Please design the threaded part that holds a milling table down on one of its bearers.

The bearer is an aluminium profile 1,390 mm long, with a T-slot along its top: mouth 6.5 mm, lips 2 mm thick, 11 mm wide inside, 9 mm deep in all. Rails close both ends once the frame is complete. A chip tray covers the slot, leaving only 7 mm holes to see through.

M6 screws come from above at these distances from the bearer's middle, in mm: -645, -445, -395, -195, -145, 55, 105, 305, 355, 555 and 648. The first ten reach 5 mm below the underside of the lips; the last, used on two of the four bearers, reaches 6 mm.

Cutting can pull up with 500 N, at worst on one screw. Dry chips, indoors. Four per machine, 480 a year.

Eleven loose nuts under a tray could not be lined up through 7 mm holes. One strip keeps all the threads at their spacing, and it slides in from the end before the frame is closed.

I saw it from bright flat steel bar, 10 x 6 mm, a stock size. In the slot this leaves 1 mm of play in width and 1 mm in height, so it slides freely but cannot turn. Steel suits M6 threads that get only 5 mm of engagement; at a pitch of 1 mm that is five turns. The worst pull, 500 N, is about 25 MPa over the screw's stress area of 20.1 mm².

The strip is 1,380 mm long. The 5 mm free at each end lets the fitter nudge it through a tray hole until the first screw catches, and the others then line up. That holds only one way round: turned end for end, the strip can still catch both end screws, but none of the nine between. So the fitter looks for a thread under the middle tray holes too, before the frame is closed. Drilling and tapping go right through, and zinc plating keeps rust off.

The part in OpenSCAD (millimetres):

```openscad
// Bearer strip. z runs against the brief's distances: the thread at 648 lies at z = -648.

$fn = 96;

DEPTH = 1500;
POST = 80;
POST_Y = (DEPTH - POST) / 2;
PITCH = 50;
RAIL_T = 30;
NUT_W = 10;
NUT_T = 6;
PLANK_W = 250;
PLANKS = 5;
TABLE_Y = -45;
BEARER_L = 2 * POST_Y - RAIL_T;
PLANK_YS = [for (i = [0 : PLANKS - 1]) TABLE_Y + PLANK_W * (i - floor(PLANKS / 2))];
PLANK_SCREWS = [for (y = PLANK_YS, s = [-2 * PITCH, 2 * PITCH]) y + s];
TRAY_REAR_Y = 648;

length = BEARER_L - 10;
screws = [for (y = concat(PLANK_SCREWS, [TRAY_REAR_Y])) -y];

module strip() {
    rotate([90, 0, 0])
        linear_extrude(height = NUT_T)
            difference() {
                square([NUT_W, length], center = true);
                for (z = screws)
                    translate([0, z])
                        circle(d = 6);
            }
}

strip();
```
